A gas sensor plugs into an instrument's circuit board through three sockets. This part is the solid outer piece of one socket; a bought spring clip goes inside it.

From the board's top face:
- The board hole is 2.6 mm. The part is soldered in and must not fall through.
- The sensor's rim rests on the board. Over the socket, its base leaves 0.8 mm of height.
- The sensor's pin, 1.5 mm across, reaches 4.4 mm below the face and must not touch bottom.
- The clip is 3 mm long and 0.07 mm thick, with a split band 2.0 mm across when free and a flared rim 2.3 mm across that must stop at the mouth.
- Solder must not reach the clip.

Make it with stock cutters; 30,000 a year are needed.

Solder creeping up from below would ruin the clip, so the bore is blind. The shell is turned from free-cutting brass and gold-plated, which solders well and keeps the contact clean.

The barrel is 2.54 mm across and slips into the 2.6 mm hole. A flange 3 mm across and 0.4 mm thick stops it on the board and takes up half of the height under the sensor.

The mouth is thus 0.4 mm above the board, and the pin enters by 4.8 mm. A bore 5.2 mm deep leaves 0.4 mm below its tip, with a 0.4 mm floor under that.

The bore is 1.9 mm across. It closes the clip's 2.0 mm band by 0.1 mm, so the clip holds by its own spring, and it leaves a wall of 0.32 mm. A 0.15 mm chamfer at the mouth seats the flared rim. A flat-bottomed stock drill makes the bore from the mouth side.

The model, in OpenSCAD:

```openscad
// Socket shell, mouth up. Its closed end is at z = 0, and the board's top face at z = 5.2.

$fn = 96;

socket_d = 2.54;
socket_l = 5.6;
flange_d = 3;
flange_t = 0.4;
socket_chamfer = 0.15;
socket_bore = 1.9;
socket_depth = 5.2;  // the pin floats 0.13 a side in the clip and stays 0.4 off the floor

r = socket_d / 2;
bore = socket_bore / 2;
c = socket_chamfer;
floor_t = socket_l - socket_depth;

module shell() {
    rotate_extrude()
        polygon([
            [0, 0], [r - c, 0], [r, c],
            [r, socket_l - flange_t], [flange_d / 2, socket_l - flange_t], [flange_d / 2, socket_l],
            [bore + c, socket_l], [bore, socket_l - c], [bore, floor_t], [0, floor_t]
        ]);
}

shell();
```
